We need the upper shell of a static-dissipative case for one wafer (radius 150, top z 14.2). Sizes in mm, shut, from the case's centre at bench level, front -y.
- Base: ledge z 15; tongue 309.6 square, R55.3, top z 18.5.
- Hinge axis y 165.5, z 16. Rear-opening jaws, bore 4.2, 6.9 wide: x ±61.25 and ±76.25 under the axis, ±83.75 over it. The lid swings 180° and lies on the bench.
- Catch: 9.5 wide, face y -160, underside z 6.3, sloping 10°.
- Eight soft cushions at radius 139, z 19.9, every 45° from 22.5°: holes 6.8 x 2.8, 3.5 deep, long side tangential. Each pushes up 1 N at most.
- Next case on top: foot frame 264 square, 1.2 wide at the tip; runners 307 apart inside.

A hand pressing 80 N must not reach the wafer; 30 N opens the latch. Range -40 to +60 °C; 20,000 a year.

Stiffness over the wafer comes first. The 2.5 mm plate rises to z 23.5, 9.3 mm above the wafer, and twelve spokes, a square frame and a ridge back it up. They end at z 32, twice the axis height, so the open lid lies flat. Seats in the spokes, 4 mm wide and 1.5 mm deep, take the next case's frame.

Carbon-filled PP, injection moulded, gives dissipative walls and snaps in one piece:

- The skirt lands on the ledge and clears the tongue by 0.7 mm.
- Each 4 mm pin hangs on a lug between the jaws and a cheek outside them.
- The hook is 1.5 mm thick and reaches down to z 4, long enough to bend. Its barb goes 1.2 mm under the catch, and a window in the lift tab lets a straight-pull mould form it.
- Posts of 7.2 x 3.2 mm stretch the cushions' holes by 0.4 mm. They are 3.3 mm tall, so their tips stay sunk.

The model, in FreeCAD:

```python
"""Lid."""

from math import atan2, degrees, radians, sqrt, tan

import FreeCAD as App
import Part
from FreeCAD import Vector

PLATE, WALL, BLEND = 2.5, 2, 1  # both shells have the same plate, so that they shrink alike
DRAFT, BACK_DRAFT = 1, 2  # more on the backs of the shells, which leave their moulds first
SIDE, CORNER = 317, 59  # over the ledge of the base
SEAM_Z = 15  # the skirt of the lid lands on the ledge here
RIB_W = 2  # at the root, inside the plate
DIMPLE_D, DIMPLE_DEPTH = 3.6, 1.1  # left on each back where the sprue is spotted off
MARK_DEPTH = 0.15  # ejector marks
SIDE_MARK_R = 135
CORNER_MARK_D, CORNER_MARK_AT = 16, (93, 140)
TONGUE_INSET = 3.7
RIM_ROUND = 0.6
FOOT_FRAME = 264
SKIRT_INSET, SKIRT_PLAY, SKIRT_ROUND, SKIRT_LEAD = 1.5, 0.7, 2.3, 0.3
BORDER_Z, DOME_Z = 19, 23.5
DOME_R, DISC_R = 154, 102
SPOKES, HUB_R, LID_FRAME, RIDGE_INSET, RIB_Z = 12, 10, 274, 5.3, 32  # ribs on the outside
NEST_DEPTH, NEST_W = 1.5, 4  # seats in the spokes for the frame of the next case
HINGE_Y = 165.5
HINGE_X = 57.5
KNUCKLE = 7.5
CHEEK_W = 3
HINGE_Z = RIB_Z / 2  # half the shut height, so that both shells lie flat when open
PIN_D, LUG_R, LUG_PLAY = 4, 3, 0.5
LUG_ROOT_H, LUG_WEB = 8.5, 1  # the lugs run up into the ridge
JAW_WALL = 2
JAW_PLAY = 0.2
CATCH_OUT = 1.5
TAB_W, TAB_OUT, TAB_T, TAB_ROUND, TAB_ANGLE = 29, 8, 2, 3.5, 82
WINDOW_W = 13.5
GUSSET_X, GUSSET_L = 9, 9  # two gussets on the back of the tab
HOOK_W, HOOK_T, HOOK_Z, HOOK_GAP = 9, 1.5, 4, 0.4
BARB, LOCK_Z, LOCK_ANGLE, LOCK_PLAY = 1.2, 6.3, 10, 0.2  # locking faces, flatter than the friction angle
CUSHIONS, POST_R = 8, 139
POST_L, POST_W, POST_H, POST_LEAD, PAD_Z = 7.2, 3.2, 3.3, 0.3, 19.9
COLLAR_L = 11
COLLAR_W = 7
QUARTERS = (0, 90, 180, 270)
PITCH = 360 / CUSHIONS
CATCH_Y = -SIDE / 2 - CATCH_OUT
HOOK_Y = CATCH_Y - HOOK_GAP
BARB_Z = LOCK_Z - LOCK_PLAY - BARB * tan(radians(LOCK_ANGLE))
SKIRT_Y = SIDE / 2 - SKIRT_INSET
LUGS_X, UPPER_JAWS_X = [[side * (HINGE_X + k * KNUCKLE) for side in (-1, 1)] for k in (1.5, 3.5)]
CHEEKS_X = [side * (HINGE_X + 4 * KNUCKLE + CHEEK_W / 2) for side in (-1, 1)]
BORE_R = (PIN_D + JAW_PLAY) / 2
JAW_R = BORE_R + JAW_WALL
HINGE_RISE = HINGE_Z - SEAM_Z
X, Y, Z = Vector(1, 0, 0), Vector(0, 1, 0), Vector(0, 0, 1)


def rise(run, angle):
    return run * tan(radians(angle))


def turn(angle):
    return App.Placement(Vector(), App.Rotation(Z, angle))


def at(x, y=0, z=0):
    return App.Placement(Vector(x, y, z), App.Rotation())


def placed(shape, place):
    return shape.transformed(place.toMatrix())


def loop(arcs):
    """A closed wire of arcs, joined in turn by straight lines."""
    edges = []
    for last, arc in zip(arcs[-1:] + arcs[:-1], arcs):
        edges += [Part.makeLine(last.Vertexes[-1].Point, arc.Vertexes[0].Point), arc]
    return Part.Wire(edges)


def rounded_square(side, radius, z):
    c = side / 2 - radius
    centres = (c, c), (-c, c), (-c, -c), (c, -c)
    return loop([Part.makeCircle(radius, Vector(x, y, z), Z, start, start + 90)
                 for start, (x, y) in zip(QUARTERS, centres)])


def drafted(side, radius, z, height, draft):
    """A rounded square block that narrows from z on."""
    run = rise(abs(height), draft)
    return Part.makeLoft([rounded_square(side, radius, z),
                          rounded_square(side - 2 * run, radius - run, z + height)], True, True)


def outline(inset):
    """Side and corner radius of the rounded square of the case, so far inside the edge of the ledge."""
    return SIDE - 2 * inset, CORNER - inset


def frame(side, width, z, height):
    """A band along a square."""
    outer = drafted(side + width, BLEND + width, z, height, BACK_DRAFT)
    return outer.cut(drafted(side - width, BLEND, z, height, -BACK_DRAFT))


def oblong(length, width, z, height):
    """A block with round ends, long in y."""
    c = (length - width) / 2
    arcs = [Part.makeCircle(width / 2, Vector(0, c, z), Z, 0, 180),
            Part.makeCircle(width / 2, Vector(0, -c, z), Z, 180, 360)]
    return Part.Face(loop(arcs)).extrude(Vector(0, 0, height))


def polygon(points):
    return Part.Face(Part.makePolygon(points + points[:1]))


def slab(points, width, x=0):
    """A (y, z) polygon, made so wide about the plane at x."""
    return polygon([Vector(x - width / 2, y, z) for y, z in points]).extrude(Vector(width, 0, 0))


def corner_marks(z):
    a, b = CORNER_MARK_AT
    return [turn(angle) * at(x, b, z) for angle in QUARTERS for x in (-a, a)]


def cone_marks(r, start, inner, outer):
    """Four places at radius r that lie flat on the cone through the (r, z) points inner and outer."""
    slope = degrees(atan2(outer[1] - inner[1], outer[0] - inner[0]))
    place = App.Placement(Vector(r, 0, inner[1] + rise(r - inner[0], slope)), App.Rotation(Y, -slope))
    return [turn(start + angle) * place for angle in QUARTERS]


def post_places():
    return [turn((k + 0.5) * PITCH) * at(POST_R, 0, PAD_Z) for k in range(CUSHIONS)]


def rib_section(x, root_z):
    run = rise(RIB_Z - root_z, BACK_DRAFT)
    return [(x - RIB_W / 2, root_z), (x + RIB_W / 2, root_z),
            (x + RIB_W / 2 - run, RIB_Z), (x - RIB_W / 2 + run, RIB_Z)]


# Border and skirt
lid = drafted(*outline(SKIRT_INSET), SEAM_Z, BORDER_Z + PLATE - SEAM_Z, BACK_DRAFT)
lid = lid.makeFillet(SKIRT_ROUND, [e for e in lid.Edges if e.CenterOfMass.z > BORDER_Z + PLATE - 0.01])

# Latch tab; the barb is moulded through its window
tab_y = 0.1 - SKIRT_Y
tab_l = SKIRT_INSET + TAB_OUT
tip = TAB_W / 2 - rise(tab_l, 90 - TAB_ANGLE)
half_tab = [(TAB_W, tab_y + WALL), (TAB_W, tab_y), (TAB_W / 2, tab_y), (tip, tab_y - tab_l)]
tab = polygon([Vector(x, y, SEAM_Z) for x, y in half_tab]
              + [Vector(-x, y, SEAM_Z) for x, y in reversed(half_tab)]).extrude(Vector(0, 0, TAB_T))
tab = tab.makeFillet(TAB_ROUND, [e for e in tab.Edges
                                 if abs(e.CenterOfMass.z - SEAM_Z - TAB_T / 2) < 0.01
                                 and abs(e.CenterOfMass.x) < TAB_W - 1])
window = Part.makeBox(WINDOW_W, 2 * TAB_OUT, TAB_T, Vector(-WINDOW_W / 2, HOOK_Y, SEAM_Z))
window = window.makeFillet(BLEND, [e for e in window.Edges if abs(e.CenterOfMass.z - SEAM_Z - TAB_T / 2) < 0.01])
tab = tab.cut(window)
gussets = [slab([(-SKIRT_Y - GUSSET_L, SEAM_Z + TAB_T), (SKIRT_ROUND - SKIRT_Y, SEAM_Z + TAB_T),
                 (SKIRT_ROUND - SKIRT_Y, BORDER_Z + WALL)], WALL, x) for x in (-GUSSET_X, GUSSET_X)]

# Two hinge pins, each on a lug and a cheek
arm_y = SIDE / 2 - RIDGE_INSET - RIB_W / 2
lugs = []
for places, width in ((LUGS_X, KNUCKLE), (CHEEKS_X, CHEEK_W)):
    for x in places:
        x0 = x - width / 2
        top = Vector(x0, HINGE_Y, HINGE_Z + LUG_R)
        bottom = Vector(x0, HINGE_Y - sqrt(LUG_R**2 - HINGE_RISE**2), SEAM_Z)
        nose = Part.Arc(bottom, Vector(x0, HINGE_Y + LUG_R, HINGE_Z), top).toShape()
        arm = Part.makePolygon([top, Vector(x0, arm_y, SEAM_Z + LUG_ROOT_H), Vector(x0, arm_y, SEAM_Z), bottom])
        lugs.append(Part.Face(Part.Wire([nose] + arm.Edges)).extrude(Vector(width, 0, 0)))
pin = Part.makeCylinder(PIN_D / 2, 4 * KNUCKLE, Vector(HINGE_X, HINGE_Y, HINGE_Z), X)
pin = pin.makeFillet(RIM_ROUND, [e for e in pin.Edges if e.CenterOfMass.x < HINGE_X + 1])
pins = [pin, pin.mirror(Vector(), X)]
webs = [Part.makeBox(KNUCKLE, KNUCKLE, WALL,
                     Vector(x - KNUCKLE / 2, HINGE_Y - JAW_R - LUG_PLAY - KNUCKLE, SEAM_Z))
        for x in UPPER_JAWS_X]  # web beside the cheek
lid = lid.multiFuse([tab] + gussets + lugs + pins + webs).removeSplitter()
corings = []
for x in LUGS_X:
    sections = []
    for z, grow in ((0, 0), (LUG_ROOT_H, rise(LUG_ROOT_H, BACK_DRAFT))):
        a = KNUCKLE / 2 - WALL + grow
        y0, y1 = SKIRT_Y + 0.5 - grow, SKIRT_Y + 0.5 + 2 * KNUCKLE + grow
        corners = [Vector(x + dx, y, SEAM_Z + LUG_WEB + z) for dx, y in ((-a, y0), (a, y0), (a, y1), (-a, y1))]
        sections.append(Part.makePolygon(corners + corners[:1]))
    corings.append(Part.makeLoft(sections, True, True))
lid = lid.cut(corings)

# The hollow clears the tongue all round: a dust labyrinth that lets air through
hollow_inset = TONGUE_INSET - SKIRT_PLAY
hollow = drafted(*outline(hollow_inset), SEAM_Z, BORDER_Z - SEAM_Z, DRAFT)
hollow = hollow.makeFillet(RIM_ROUND, [e for e in hollow.Edges if e.CenterOfMass.z > BORDER_Z - 0.01])
lid = lid.cut(hollow).removeSplitter()
landing = [e for e in lid.Edges
           if all(abs(v.Z - SEAM_Z) < 0.001
                  and abs(max(abs(v.X), abs(v.Y)) - SIDE / 2 + hollow_inset) < 0.001 for v in e.Vertexes)]
lid = lid.makeFillet(SKIRT_LEAD, landing)

# Ribs: spokes keep a pressing hand off the wafer, frame and ridge keep the sides from bowing
root_z = BORDER_Z + WALL
spokes = [turn(k * 360 / SPOKES) * at(HUB_R) for k in range(SPOKES)]
ties = [at(x, rise(abs(x), 90 - 360 / SPOKES)) * turn(90) for x in LUGS_X]  # from a spoke to each lug
rib = slab(rib_section(0, root_z), SIDE, SIDE / 2)
ribs = [placed(rib, start) for start in spokes + ties]
ribs = ribs[0].multiFuse(ribs[1:])
ribs = ribs.common(Part.Face(rounded_square(*outline(RIDGE_INSET + RIB_W / 2), 0)).extrude(Vector(0, 0, RIB_Z)))
# A stacked case stands in these seats, with its runners round the ridge
ribs = ribs.cut(frame(FOOT_FRAME, NEST_W, RIB_Z, -NEST_DEPTH))
ridge = drafted(*outline(RIDGE_INSET), root_z, RIB_Z - root_z, BACK_DRAFT)
ridge = ridge.cut(drafted(*outline(RIDGE_INSET + RIB_W), root_z, RIB_Z - root_z, -BACK_DRAFT))
lid = lid.multiFuse([ribs, ridge, frame(LID_FRAME, RIB_W, root_z, RIB_Z - root_z)]).removeSplitter()

# Dome over the wafer; the gate lies sunk in the hub of the spokes
dome = Part.makeCone(DOME_R, DISC_R, DOME_Z - BORDER_Z, Vector(0, 0, BORDER_Z + PLATE))
hub = polygon([Vector(x, 0, z) for x, z in rib_section(HUB_R, DOME_Z + WALL)]).revolve(Vector(), Z, 360)
lid = lid.multiFuse([dome, hub]).removeSplitter()
lid = lid.cut([Part.makeCone(DOME_R, DISC_R, DOME_Z - BORDER_Z, Vector(0, 0, BORDER_Z)),
               Part.makeCone(0, DIMPLE_D / 2, DIMPLE_DEPTH, Vector(0, 0, DOME_Z + PLATE - DIMPLE_DEPTH))])

# Hook, with a ramp under its barb
throat = (HOOK_Y + 0.1, BARB_Z + rise(BARB + HOOK_GAP - 0.1, LOCK_ANGLE))
hook = slab([(HOOK_Y, SEAM_Z), (HOOK_Y - HOOK_T, SEAM_Z), (HOOK_Y - HOOK_T + rise(SEAM_Z - HOOK_Z, DRAFT), HOOK_Z),
             (HOOK_Y, HOOK_Z), (CATCH_Y + BARB, BARB_Z), throat], HOOK_W)

# Eight plain oblong posts on level pads; their tips stay sunk in the collars
pad = oblong(COLLAR_L - 1, COLLAR_W - 1, 0, WALL * 0.75)  # pad above the collar
post = oblong(POST_L, POST_W, -POST_H, POST_H)
post = post.makeChamfer(POST_LEAD, [e for e in post.Edges if e.CenterOfMass.z < 0.01 - POST_H])
posts = [placed(shape, place) for place in post_places() for shape in (pad, post)]
lid = lid.multiFuse([hook] + posts).removeSplitter()

# Ejector marks
cone = (DISC_R, DOME_Z + MARK_DEPTH), (DOME_R, BORDER_Z + MARK_DEPTH)
disc = Part.Face(Part.Wire(Part.makeCircle(CORNER_MARK_D / 2)))
marks = [placed(disc, place).extrude(Vector(0, 0, -1))
         for place in cone_marks(SIDE_MARK_R, 0, *cone) + corner_marks(BORDER_Z + MARK_DEPTH)]
lid = lid.cut(marks)

result = lid
Part.show(result)
```
